The shoulder straps of a powered back support pull forward on the head of an upright member with about 180 N, some 470 mm above the hip axis; 200 of these members are needed a year. Take as datum the point on its rear face at hip height. From 36 mm below to 36 mm above that point, a clamp holds it in a channel 40.3 wide and 20.3 deep, with glue and with two 4 mm dowels in its front wall, 28 mm above and below the datum. A shoulder bracket is bolted to its rear face by four M5 screws, 28 apart along it and 20 across, which thread into a nut plate glued inside it. Their centre is 17 mm forward and 454 up, on a face that leans 15° forward. The rear face also carries two circuit boards centred 154 and 240 up, a battery dock's screws at 100 and a brake resistor at 315. It should be light, and may bend up to 8 mm at the head.

The clamp's channel calls for a 40 × 20 section, and a box tube gives closed walls to rivet things to. With a 1.5 mm wall in 6061-T6, its second moment of area front to back is about 11,500 mm⁴. The head then moves 180 × 434³/(3 × 69,000 × 11,500) = 6 mm, within the 8 allowed. The stress is about 70 MPa, both at the clamp's edge and at the dock's two rivet holes.

One bend of 15° on a 100 mm radius, near 388 mm up, brings the top into line with the bracket. A single bend needs no joint, and leaves the rear face straight for everything below it. The outer face stretches by 10/100 = 10% there, and 6061-T6 is only sure to give 8%, so the tube is bent in the T4 temper and then aged to T6.

Boards and dock sit on M3 blind rivet nuts in 5 mm holes, since nobody can reach inside the tube with a spanner. The resistor is riveted straight on, so that the beam cools it. Its two holes are 3.3 mm, since 3.2 is the blind rivets' own size and would leave them no room to go in; the resistor's lugs need 3.3 too. The dowel holes are 4.1 mm, a slip fit.

The model, in FreeCAD:

```python
"""Spine beam. x forward, y to the wearer's left, z up, from the middle of the hip axis: the datum on the rear face is at x = -154.
HEAD, which the beam's top is placed from, is a plane on the skin of the shell that covers the beam."""

import math
import FreeCAD as App
import Part
from FreeCAD import Vector

BACK_X = -217
BACK_BEND = (115, 800, 15)  # the covering shell's curve: the height where it starts, radius, angle; the beam shares only the angle
HEAD_Z = 470
TUBE_WIDE, TUBE_DEEP, TUBE_FILLET = 40, 20, 0.5  # the fillet lies in the inside corners
BEAM_WALL = 1.5
CROSS_X = -154
BEAM_FOOT, BEAM_TOP, BEAM_SUNK, BEAM_BEND = -36, 10, 27, 100  # top and depth are measured in the head's plane
BLOCK_PITCH = 56
BLOCK_DOWELS = [(way * BLOCK_PITCH / 2, 0) for way in (-1, 1)]
TUBE_SCREWS = [(x, y) for x in (-14, 14) for y in (-10, 10)]
DOWEL_SLIP = 4.1
BRACKET_Y = -12
BRACKET_THICK = 5
RIVET_NUT = 5
POWER_Z = 154
MAIN_Z = 240
POWER_HOLES = [(x, y) for x in (-13, 13) for y in (-35, 35)]
MAIN_HOLES = [(x, y) for x in (-13, 13) for y in (-30, 30)]
BATTERY_Z = 67
CASE = (156, 44, 62)
CLEAR = {2: 2.4, 2.5: 2.9, 3: 3.4, 4: 4.5, 5: 5.5}


def lean(z, bend):
    """How far forward the covering shell has come at height z, and its slope there."""
    start, radius, angle = bend
    turn = math.asin(min(max(z - start, 0) / radius, math.sin(math.radians(angle))))
    return radius * (1 - math.cos(turn)) + max(z - start - radius * math.sin(turn), 0) * math.tan(turn), turn


def on_skin(z):
    """A plane on the skin: its z points out of the shell, its y up."""
    shift, turn = lean(z, BACK_BEND)
    s, c = math.sin(turn), math.cos(turn)
    return App.Placement(Vector(BACK_X + shift, 0, z),
                         App.Rotation(Vector(0, -1, 0), Vector(s, 0, c), Vector(-c, 0, s), "ZXY"))


def rod(d, low, high, at, plane):
    """Cylinders from low to high over the plane."""
    return [Part.makeCylinder(d / 2, high - low, Vector(x, y, low)).transformed(plane.toMatrix()) for x, y in at]


def facing_back(x, y=0, z=0):
    return App.Placement(Vector(x, y, z),
                         App.Rotation(Vector(0, -1, 0), Vector(0, 0, 1), Vector(-1, 0, 0), "ZXY"))


HEAD = on_skin(HEAD_Z)
BRACKET_SUNK = BEAM_SUNK - TUBE_DEEP / 2 - BRACKET_THICK


def rounded_rectangle(deep, wide, r):
    a, b = deep / 2, wide / 2
    k = r * (1 - math.sqrt(0.5))
    edges = [
        Part.LineSegment(Vector(-a + r, -b, 0), Vector(a - r, -b, 0)),
        Part.Arc(Vector(a - r, -b, 0), Vector(a - k, -b + k, 0), Vector(a, -b + r, 0)),
        Part.LineSegment(Vector(a, -b + r, 0), Vector(a, b - r, 0)),
        Part.Arc(Vector(a, b - r, 0), Vector(a - k, b - k, 0), Vector(a - r, b, 0)),
        Part.LineSegment(Vector(a - r, b, 0), Vector(-a + r, b, 0)),
        Part.Arc(Vector(-a + r, b, 0), Vector(-a + k, b - k, 0), Vector(-a, b - r, 0)),
        Part.LineSegment(Vector(-a, b - r, 0), Vector(-a, -b + r, 0)),
        Part.Arc(Vector(-a, -b + r, 0), Vector(-a + k, -b + k, 0), Vector(-a + r, -b, 0)),
    ]
    return Part.Face(Part.Wire([e.toShape() for e in edges]))


def box_section(wall):
    """The tubes' section; its x lies in the plane of the bends."""
    outer = rounded_rectangle(TUBE_DEEP, TUBE_WIDE, wall + TUBE_FILLET)
    inner = rounded_rectangle(TUBE_DEEP - 2 * wall, TUBE_WIDE - 2 * wall, TUBE_FILLET)
    return outer.cut(inner).Faces[0]


BEAM_X = CROSS_X + TUBE_DEEP / 2
BEAM_END = HEAD.multVec(Vector(0, BEAM_TOP, -BEAM_SUNK))
BEAM_CORNER = Vector(BEAM_X, 0, BEAM_END.z - (BEAM_END.x - BEAM_X) / math.tan(math.radians(BACK_BEND[2])))
BEAM_HEAD = HEAD * App.Placement(Vector(0, BRACKET_Y, -BRACKET_SUNK - BRACKET_THICK), App.Rotation(Vector(0, 0, 1), 90))
CLAMP_FACE = App.Placement(Vector(CROSS_X, 0, 0),
                           App.Rotation(Vector(0, 0, 1), Vector(0, -1, 0), Vector(1, 0, 0), "ZXY"))
DUMP_Z, DUMP_HOLES, BLIND_RIVET = 315, [(way * 9.9, way * 9.15) for way in (-1, 1)], 3.2  # the brake resistor, of the 25 W size, is cooled by the beam
DOCK_SCREWS = [(x, CASE[1] / 2 + 11) for x in (-11, 11)]


def beam_holes():
    clamp_front = CLAMP_FACE * App.Placement(Vector(0, 0, TUBE_DEEP), App.Rotation())
    return [
        (CLEAR[5], TUBE_SCREWS, BEAM_HEAD),
        (RIVET_NUT, POWER_HOLES, facing_back(CROSS_X, 0, POWER_Z)),
        (RIVET_NUT, MAIN_HOLES, facing_back(CROSS_X, 0, MAIN_Z)),
        (RIVET_NUT, DOCK_SCREWS, facing_back(CROSS_X, 0, BATTERY_Z)),
        (DOWEL_SLIP, BLOCK_DOWELS, clamp_front),
        (BLIND_RIVET + 0.1, DUMP_HOLES, facing_back(CROSS_X, 0, DUMP_Z)),  # the blind rivets need 0.1 of room to go in
    ]


# the straight foot, the bend and the leaning top
tangent = BEAM_BEND * math.tan(math.radians(BACK_BEND[2]) / 2)
rise = Vector(0, 0, BEAM_CORNER.z - tangent - BEAM_FOOT)
bend_centre = Vector(BEAM_X + BEAM_BEND, 0, BEAM_CORNER.z - tangent)
top_run = BEAM_END - BEAM_CORNER

foot_section = box_section(BEAM_WALL).translated(Vector(BEAM_X, 0, BEAM_FOOT))
bend_section = foot_section.translated(rise)
top_section = bend_section.rotated(bend_centre, Vector(0, 1, 0), BACK_BEND[2])

foot = foot_section.extrude(rise)
bend = bend_section.revolve(bend_centre, Vector(0, 1, 0), BACK_BEND[2])
top = top_section.extrude(top_run * (1 - tangent / top_run.Length))
beam = foot.fuse([bend, top]).removeSplitter()

holes = []
for d, places, plane in beam_holes():
    holes += rod(d, -4, 1, places, plane)
beam = beam.cut(holes)

result = beam
Part.show(result)
```
